This disc joins a plastic rover tyre to the large bearing on its inboard side. Six wheels per rover make 12 a year.

Use the tyre's inboard face as datum, with depth measured outboard. The tyre has a recess of 172.6 mm diameter, 13 mm deep. In its floor are five bosses on a 158 mm circle for 4.2 mm tapping screws.

The bearing is 65 × 85 × 10 mm and lies from 1 to 11 mm deep. Its outer ring turns with the wheel and goes in from inboard. It needs a stop on the outboard side that stays clear of the inner ring, which is 72 mm across outside.

The bearing brings up to 350 N radially. It floats along the axle, so it carries no steady side load. Drive torque enters the tyre elsewhere. The rover must be light.

The bearing sets the thickness: 10 mm of seat and 2 mm of lip make 12 mm, which fills the recess from 1 mm deep to its floor. I cut the disc by laser from 6061-T6 plate, then bore the seat, since a laser edge is not round enough for a press fit.

The seat is 84.98 mm, slightly tight, because the outer ring turns with the wheel. The lip's 80 mm bore catches that ring and leaves 4 mm round the inner one.

Outside diameter is 172 mm, for an easy fit in the tyre. Between a hub ring of 100 mm and the rim, five windows take out about 0.23 kg. They leave five spokes, 12 mm wide. A spoke sees most when it lies across the load and bends over its free 22 mm. Even if one spoke carried the whole 350 N, it would see 350 × 22 × 6 / 12³ = 27 MPa, about a ninth of the 240 MPa at which 6061-T6 yields.

Five 4.5 mm holes in the rim take the tyre's screws.

CAD program (build123d, mm):

```python
"""Inner wheel disc. z = 0 is its outboard face, 13 mm deep in the tyre; z points inboard."""

import math
from build123d import *

EDGE = 0.5  # lead-in chamfer of turned pieces
CLEAR = {3: 3.4, 4: 4.5, 5: 5.5, 6: 6.6, 8: 9}  # clearance holes, ISO 273
TIGHT = 0.02  # of a bearing's outer ring in aluminium (N7)
DISC_D = 172
DISC_RIM_R = 72
DISC_SCREWS = 5
DISC_SCREW_R = 79
INNER_DISC_T, INNER_SPOKE_W, INNER_HUB_R, INNER_LIP_D = 12, 12, 50, 80
WHEEL_BEARING = (65, 85, 10)
INNER_DISC_IN = [(INNER_LIP_D, INNER_DISC_T - WHEEL_BEARING[2]), (WHEEL_BEARING[1] - TIGHT, WHEEL_BEARING[2])]


def outline(corners, plane=Plane.XY):
    """A closed figure through corners (x, y) or (x, y, radius)."""
    with BuildSketch(plane, mode=Mode.PRIVATE) as figure:
        with BuildLine():
            Polyline(*[c[:2] for c in corners], close=True)
        make_face()
        for c in corners:
            if len(c) > 2 and c[2]:
                fillet(figure.vertices().sort_by_distance((c[0], c[1], 0))[0], c[2])
    return figure.sketch


def contour(rows, inside=False):
    """(radius, z) along one face of a turned piece, with a lead-in on each edge that stands out."""
    way, z, points = -1 if inside else 1, 0, []
    for k, (d, length) in enumerate(rows):
        drops = [way * (d - rows[j][0]) / 2 if 0 <= j < len(rows) else EDGE + 1 for j in (k - 1, k + 1)]
        first, last = (0 if drop < 0 or (inside and d <= 8) else min(drop, EDGE) for drop in drops)
        points += [(d / 2 - way * first, z), (d / 2, z + EDGE * bool(first)), (d / 2, z + length - EDGE * bool(last)),
                   (d / 2 - way * last, z + length)]
        z += length
    return [p for p, before in zip(points, [None, *points]) if not before or math.dist(p, before) > 1e-6]


def spoked(hub_r, count, width):
    with BuildSketch(mode=Mode.PRIVATE) as windows:
        Circle(DISC_RIM_R)
        Circle(hub_r, mode=Mode.SUBTRACT)
        with PolarLocations(DISC_D / 4, count):
            Rectangle(DISC_D / 2, width, mode=Mode.SUBTRACT)
        fillet(windows.vertices(), 3)
    with BuildSketch(mode=Mode.PRIVATE) as disc:
        Circle(DISC_D / 2)
        add(windows.sketch, mode=Mode.SUBTRACT)
    return disc.sketch


with BuildPart() as disc:
    extrude(spoked(INNER_HUB_R, DISC_SCREWS, INNER_SPOKE_W), INNER_DISC_T)
    revolve(outline([(0, 0), (INNER_LIP_D / 2, 0), *contour(INNER_DISC_IN, True)[2:], (0, INNER_DISC_T)], Plane.XZ), Axis.Z, mode=Mode.SUBTRACT)
    with PolarLocations(DISC_SCREW_R, DISC_SCREWS):
        Hole(CLEAR[4] / 2)

result = disc.part
```
